- Needed: 10 a year, two per robot. One holds the main power switch, the other the charging socket; the same part should serve both.
- It is fixed to the inner face of a 20 mm slotted rail at the robot's rear. The slot takes M4 nuts, and its centre line is the datum. The rail's top edge is 10 mm above it.
- Switch and socket both have a 12 mm threaded bushing and a nut 14 mm across flats. They must be reached from behind, over the top of the rail.
- The switch's body behind the panel is 28 wide and 16 high.
- The tray's floor is 10 mm below the datum and the lid 50 mm above it.
- The two units stand 37 mm apart, side by side.
- A thumb or plug pushes with up to 50 N.

This is a flat panel, so it is only laser-cut, from 2 mm 6061, and tumbled. No bend is needed, because the rail already stands upright.

The 12.2 mm hole sits 20 mm above the slot's line. There the nut, 16.2 mm over its corners, clears the rail's top edge by about 2 mm. Two 4.5 mm holes, 22 mm apart on the slot's line, take M4 screws and stop the panel from turning.

The outline is 36 x 36 mm, which leaves 1 mm between neighbouring panels and keeps 3 mm off the floor.

A push of 50 N bends the plate most at the screws, where 27 mm of width remains: 50 × 20 / (27 × 2² / 6) = 56 MPa, far below what 6061 bears.

The model, in build123d:

```python
"""Switch plate."""

from build123d import *

SHEET_T = 2
SWITCH_HOLE_D, SWITCH_RISE, SWITCH_SCREW_Y = 12.2, 20, 11
CLEARANCE = {2: 2.4, 2.5: 2.9, 3: 3.4, 4: 4.5, 5: 5.5, 6: 6.6}  # ISO 273
CUT = Mode.SUBTRACT
rise = SWITCH_RISE
hole_d = SWITCH_HOLE_D
top = SWITCH_RISE + 9

with BuildPart() as plate:
    with BuildSketch():
        with Locations((0, top)):
            RectangleRounded(2 * SWITCH_SCREW_Y + 14, top + 7, 2, align=(Align.CENTER, Align.MAX))
        with Locations((0, rise)):
            Circle(hole_d / 2, mode=CUT)
        with GridLocations(2 * SWITCH_SCREW_Y, 0, 2, 1):
            Circle(CLEARANCE[4] / 2, mode=CUT)
    extrude(amount=SHEET_T)

result = plate.part
```
